This gear passes torque from a 21-tooth sun to a 99-tooth ring in a wheel hub, both of module 1 with 20 degree teeth, with its own axis 30 mm from theirs. It turns at up to 940 rpm on a 608 bearing (22 mm outside, 7 mm wide, outer ring 17.5 mm inside), which should carry it without tilting, and 13 mm is free along the axis, where the sun's teeth are 10.4 mm wide. At peak each of its two meshes pushes with 337 N, in both directions of travel, in a warm, greased hub with no clutch; 18,000 a year are wanted.

The 30 mm centre distance fixes 39 teeth. With teeth 10 mm wide, just inside the sun's, the root sees 337 / (10 x 1 x 0.39) = 86 MPa. Warm nylon would not last at that, so the gear is sintered steel, hardened to 45 HRC. Pressing forms the teeth whole, which matters at 18,000 a year. Each tooth is thinned by 0.08 mm for backlash.

The bearing seat is bored true to the teeth and ground after hardening to 21.99 mm, a light press fit. A lip 1.5 mm thick stops the bearing. That puts the bearing's middle at 1.5 + 3.5 = 5 mm, exactly half the gear's width, so the tooth forces don't tilt it. The lip is open to 19 mm and so touches only the outer ring. A 0.5 mm chamfer at the other end leads the bearing in.

The model, in FreeCAD:

```python
"""Planet."""

import math
import FreeCAD as App
import Part
from FreeCAD import Vector

PLANET_BEARING = (8, 22, 7, 12.5)
PRESS = 0.02
MODULE = 1
PLANET_TEETH = 39
BACKLASH = 0.08
PLANET_W = 10
PLANET_LIP = 1.5
PLANET_LIP_D = 19
PLANET_SEAT_D = PLANET_BEARING[1] - PRESS / 2


def polar(r, angle):
    return r * math.cos(math.radians(angle)), r * math.sin(math.radians(angle))


def turned(points):
    """A body of revolution about z from its (r, z) corners."""
    corners = [Vector(r, 0, z) for r, z in points]
    section = Part.Face(Part.makePolygon(corners + corners[:1]))
    return section.revolve(Vector(0, 0, 0), Vector(0, 0, 1), 360)


def gear(teeth, foot, root, tip, thin, crest=0):
    """A 20 degree involute outline with a tooth on +x; the flanks begin at the radius foot, thin comes off each tooth, and crest rounds its top."""
    pitch = MODULE * teeth / 2

    def involute(r):
        a = math.acos(min(1, pitch * math.cos(math.radians(20)) / r))
        return math.tan(a) - a

    def half(r):
        return math.degrees((math.pi * MODULE / 2 - thin) / (2 * pitch) + involute(pitch) - involute(r))

    middle, step, edges = foot + 0.4 * (tip - foot), 360 / teeth, []
    for a in [step * k for k in range(teeth)]:
        for arc in ([(r, a - half(r)) for r in (foot, middle, tip)],
                    [(tip, a - half(tip)), (tip + crest, a), (tip, a + half(tip))],
                    [(r, a + half(r)) for r in (tip, middle, foot)],
                    [(foot, a + half(foot)), (root, a + step / 2), (foot, a + step - half(foot))]):
            edges.append(Part.Arc(*[Vector(*polar(*p), 0) for p in arc]).toShape())
    return Part.Face(Part.Wire(edges))


stock = 0

pitch, seat = MODULE * PLANET_TEETH / 2, PLANET_SEAT_D / 2
mouth = [(seat - stock, PLANET_W)] if stock else [(seat, PLANET_W - 0.5), (seat + 0.5, PLANET_W)]
planet = gear(PLANET_TEETH, pitch - 0.95, pitch - 1.25, pitch + 1, BACKLASH).extrude(Vector(0, 0, PLANET_W))
planet = planet.cut(turned([(0, 0), (PLANET_LIP_D / 2, 0), (PLANET_LIP_D / 2, PLANET_LIP + stock), (seat - stock, PLANET_LIP + stock), *mouth, (0, PLANET_W)]))

result = planet
Part.show(result)
```
